Behind a gantry's bridge an energy chain rolls in an open aluminium tray. The tray's front wall is only 60 mm high, and the chain's loop rises well above it. We need a barrier that stops the loop leaning forward into the carriage.

Measure from the middle of the tray's length and from its underside. The barrier should cover 80 to 640 mm to the left, up to at least 120 mm high. It mounts on the front of the 2 mm thick wall.

The carriage's slide passes 10 mm in front of that wall, at heights from 42 to 100 mm. Below 42 mm there is room for fixings. Two 3.5 mm switch leads also ride with the carriage. They come forward from the chain over the wall, 106 to 125 mm up, and pass along the barrier's whole length. The only load is the chain brushing past, at up to 1.5 m/s. Indoor use, 20 a year.

With 10 mm to the passing slide, the barrier has to be thin and flat. A 2 mm aluminium sheet leaves 8 mm of air, and a chain that only brushes it needs no more stiffness.

The sheet covers 60 to 660 mm left of the middle. It starts 5 mm above the tray's underside, so it overlaps the wall by 55 mm, and rises to 132 mm. The leftmost 160 mm goes up to 140 mm.

Three 5.5 mm holes for M5 screws sit in a row 20 mm above the underside, 220 mm apart. There the screw ends and nuts stay below the slide's path; higher up they would use up most of the 8 mm. The outline and holes are one laser cut with no bends.

A sheet this high stands in the present path of the carriage's two switch leads. They cross 7 to 26 mm below its 132 mm edge, and would catch on it and tear as the carriage runs left. A sheet low enough to pass under them would end below 106 mm and miss the 120 mm by more than 14 mm, so the wiring's designer is asked to move the leads: over the wall at about 190 mm, which leaves 48 mm above the highest edge, and down to their switches only once they are over the carriage. The steel hanger that holds the chain's moving end blocks the straight way forward from 110 to 261 mm up, so they pass to the right of it and drop between the carriage's two slides. The sheet is fitted only once the leads run that way.

CAD program (build123d, mm):

```python
"""Chain guard."""

from build123d import *

CUT = Mode.SUBTRACT
CLEAR = {4: 4.5, 5: 5.5, 6: 6.6, 8: 9}
TRAY_T = 2
TRAY_GUARD = [(-660, 5), (-60, 5), (-60, 132), (-500, 132), (-500, 140), (-660, 140)]  # the sheet on its front wall
GUARD_SCREWS = [(x, 20) for x in (-580, -360, -140)]


def holes(d, points):
    with Locations(points):
        Circle(d / 2, mode=CUT)


with BuildPart() as piece:
    with BuildSketch():
        Polygon(*TRAY_GUARD, align=None)
        holes(CLEAR[5], GUARD_SCREWS)
    extrude(amount=TRAY_T)

result = piece.part
```
